- Keeps a stair's edge from pushing a rubber track up between its road rollers; the belt slides along it there.
- Datum: middle of a 1,210 mm long steel angle; x along it, y outward from its outer face, z up from the inside of the belt's lower run.
- The angle's web is 5 mm thick, lower edge at z 8, with M5 threads at z 19 and x ±112, ±336 and ±560. The rollers turn 7 mm inside its outer face.
- The belt's edge is at y 16 or more.
- End drums: 139 mm radius about x 682, z 139, and 108 mm about x -676, z 108. For belt changes the second moves 48 mm inward; over this part it then leaves 80 mm radius.
- Load: 3.1 kN upward from a step edge, anywhere.
- Wet grit, up to 50 m/min. 200 a year.

The belt rubs here under load, so I want a slippery plastic that wears slowly: polyethylene, sawn from an angle profile to 1,230 mm. The ends are then shaped on a router.

Screws alone shouldn't carry the step's push. The 6 mm sole has a lip that reaches 5 mm inward, under the whole thickness of the steel web, and stays 2 mm clear of the rollers. A step edge presses on a short length: spread by belt and sole over about 40 mm, 3.1 kN presses on the lip with 16 MPa. Polyethylene yields at about 20 MPa, so the lip holds, but with little to spare. The upright, 15 mm thick and 26 mm high, lies against the web and takes six countersunk M5 screws, whose heads stay out of the way.

The sole runs at least 2 mm above the belt, so it only drags when a step pushes the belt up. At each end it rises 4 mm over 20 mm as a lead-in. The top slopes down to 9 mm over the last 30 mm, and the 5 mm tip that remains reaches under both drums.

The part in OpenSCAD (millimetres):

```openscad
/*
Skid. Runs just over the belt from drum to drum, and takes the step noses between the rollers.

Here z = 0 is the sole's underside, 2 above the brief's datum. BEAM_Z0 and SKID_SCREW_Z are heights above the ground.
*/

$fn = 96;
eps = 0.01;

CLEAR = 5.5;  // M5
SINK = 2.24;  // ISO 10642 head, in thread diameters
BEAM_Z0 = 30;
BEAM_T = 5;
SKID_L = 1230;
SKID_W = 15;
SKID_H = 26;
SKID_SOLE = 6;
SKID_SCREW_Z = 41;
SKID_LIP = BEAM_T;  // lies under the beam's edge, clear of the rollers
SKID_LEAD = [20, 4];
SKID_TIP = 9;
SKID_TAPER = 30;
SKID_SCREWS = [for (k = [-2.5:2.5]) 224 * k];
SKID_SECTION = [
    [-SKID_LIP, 0], [SKID_W, 0], [SKID_W, SKID_H],
    [0, SKID_H], [0, SKID_SOLE], [-SKID_LIP, SKID_SOLE]
];
SKID_END = [
    [SKID_L / 2 - SKID_LEAD[0], 0], [SKID_L / 2, SKID_LEAD[1]],
    [SKID_L / 2, SKID_TIP], [SKID_L / 2 - SKID_TAPER, SKID_H]
];

module sunk_hole(d, depth) {
    sink_r = SINK * d / 2;
    translate([0, 0, -depth - eps])
        cylinder(h = depth + 2 * eps, d = CLEAR);
    translate([0, 0, -sink_r])
        cylinder(h = sink_r + eps, r1 = 0, r2 = sink_r + eps);
}

module skid() {
    difference() {
        intersection() {
            rotate([90, 0, 90])
                linear_extrude(SKID_L, center = true)
                    polygon(SKID_SECTION);
            rotate([90, 0, 0])
                linear_extrude(4 * SKID_W, center = true)
                    polygon(concat(SKID_END, [for (i = [3:-1:0]) [-SKID_END[i][0], SKID_END[i][1]]]));
        }
        for (u = SKID_SCREWS)
            translate([u, SKID_W, SKID_SCREW_Z - BEAM_Z0 + SKID_SOLE])
                rotate([-90, 0, 0])
                    sunk_hole(5, SKID_W);
    }
}

skid();
```
